- Structural base of a walking robot's foot, between a rubber sole bonded underneath and the ankle's seat on top. 200 a year, indoors.
- Datum: leg centre line; x forward, y sideways.
- Sole: 6 mm thick, from the floor at z = 0, with a 9 mm hole right through it at each screw, for the head.
- Ankle seat: its base covers x −22 to 17, y ±20, and has M4 threads at x −17 and 12, y ±15.5.
- Shoe: encloses the part, with room inside from x −68 to 151 and y ±40 at the sole. Its posts come down on the top face at (−56, 0), (63, ±13) and (130, 0), and take 2.9 mm tapping screws.
- Worst load: the whole 26 kg robot on this toe, 255 N upward at x = 155. Landings add to that.
- It swings at the end of the leg, so every gram counts.

The toe load makes this a cantilever that must stay light, so it is milled from 7075-T6 plate, only 4 mm thick, with two ribs doing the bending work. The outline is 212 mm long and about 75 mm wide, inside the shoe.

The ribs are 5 mm wide and start at y = 20.5, just clear of the ankle seat. They stand 12 mm high from x −26 to 80 and 6 mm high on to x 120, following the moment down. Just past the step, 255 N × 75 mm = 19 Nm gives about 86 MPa. Without ribs the plate would see about 245 MPa beside the rear opening, before any landing shock.

Two openings, 30 mm wide, take out metal between the ribs. All eight screws enter from below, through plain holes, so the top needs no room for heads.

The model, in build123d:

```python
"""Foot plate. Two ribs carry the whole robot on its toe."""

import math
from collections import namedtuple
from build123d import *

ADD = Mode.ADD
CUT = Mode.SUBTRACT
SKETCH_PLANES = {"x": (Plane.YZ, (1, 0, 0)), "y": (Plane.XZ, (0, 1, 0)), "z": (Plane.XY, (0, 0, 1))}


def facing(point, way, across=None):
    """A place whose Z points that way."""
    return Plane(point, x_dir=across, z_dir=way).location


def closed(bends):
    """A face from bends (start, middle, end), joined by straight lines."""
    edges = []
    for (a, middle, b), (c, _, _) in zip(bends, bends[1:] + bends[:1]):
        if (b - a).length > 1e-6:
            edges.append(Edge.make_three_point_arc(a, middle, b))
        if (c - b).length > 1e-6:
            edges.append(Edge.make_line(b, c))
    return Face(Wire(edges))


def outline(*corners):
    """A polygon through corners (u, v), or (u, v, radius) where it is rounded."""
    points, bends = [Vector(*c[:2]) for c in corners], []
    for k, (corner, p) in enumerate(zip(corners, points)):
        radius = corner[2] if len(corner) > 2 else 0
        a, b = (points[k - 1] - p).normalized(), (points[(k + 1) % len(points)] - p).normalized()
        half = math.radians(a.get_angle(b)) / 2
        reach = radius / math.tan(half)
        bends.append((p + a * reach, p + (a + b).normalized() * (radius / math.sin(half) - radius) if radius else p, p + b * reach))
    return closed(bends)


def oblong(u0, u1, v0, v1, radius=0):
    return outline((u0, v0, radius), (u1, v0, radius), (u1, v1, radius), (u0, v1, radius))


def pad(axis, sketch, start, end, mode=ADD):
    plane, way = SKETCH_PLANES[axis]
    extrude(sketch.moved(Pos(Vector(way) * start) * plane.location), amount=end - start, dir=way, mode=mode)


def spun(profile):
    """A profile of (radius, z) turned about Z."""
    return Solid.revolve(outline(*profile).moved(Plane.XZ.location), 360, Axis.Z)


def pattern(places, profile, mode=CUT):
    """One turned feature at each place."""
    feature = spun(profile)
    add([feature.moved(place) for place in places], mode=mode)


Thread = namedtuple("Thread", "pitch clear recess head height key")
METRIC = {2: Thread(0.4, 2.4, 4.4, 3.8, 2, 1.5), 3: Thread(0.5, 3.4, 6, 5.5, 3, 2.5), 4: Thread(0.7, 4.5, 7.6, 7, 4, 3), 5: Thread(0.8, 5.5, 9.2, 8.5, 5, 4), 6: Thread(1, 6.6, 11, 10, 6, 5)}
TAPPING_D = 2.9
Screws = namedtuple("Screws", "seats size length grip")


def screws(points, way, size, length, grip):
    return Screws([facing(p, way) for p in points], size, length, grip)


def clearance(screws, recess=0, depth=None):
    """Their clearance holes, counterbored for the heads where recess is given."""
    thread = METRIC[round(screws.size)]
    head = [(0, recess), (thread.recess / 2, recess), (thread.recess / 2, 0)] if recess else [(0, 0)]
    depth = depth or screws.grip
    pattern(screws.seats, [*head, (thread.clear / 2, 0), (thread.clear / 2, -depth), (0, -depth)])


Z = Vector(0, 0, 1)
SOLE_T, PLATE_T = 6, 4
PLATE_TOP = SOLE_T + PLATE_T
SEAT_SCREWS = screws([(x, y, SOLE_T) for x in (-17, 12) for y in (-15.5, 15.5)], -Z, 4, 10, PLATE_T)
SHOE_SCREWS = screws([(-56, 0, SOLE_T), (63, -13, SOLE_T), (63, 13, SOLE_T), (130, 0, SOLE_T)], -Z, TAPPING_D, 13, PLATE_T)

with BuildPart() as plate:
    pad("z", outline((-65, -26, 22), (30, -39, 200), (147, -27, 24), (147, 27, 24), (30, 39, 200), (-65, 26, 22)), SOLE_T, PLATE_TOP)
    for s in (1, -1):
        pad("z", oblong(-42, 120, s * 20.5, s * 25.5, 2), PLATE_TOP, PLATE_TOP + 6)
        pad("z", oblong(-26, 80, s * 20.5, s * 25.5, 2), PLATE_TOP + 6, PLATE_TOP + 12)
    pad("z", oblong(74, 118, -15, 15, 9), SOLE_T, PLATE_TOP, CUT)
    pad("z", oblong(30, 53, -15, 15, 9), SOLE_T, PLATE_TOP, CUT)
    clearance(SEAT_SCREWS)
    clearance(SHOE_SCREWS)

result = plate.part
```
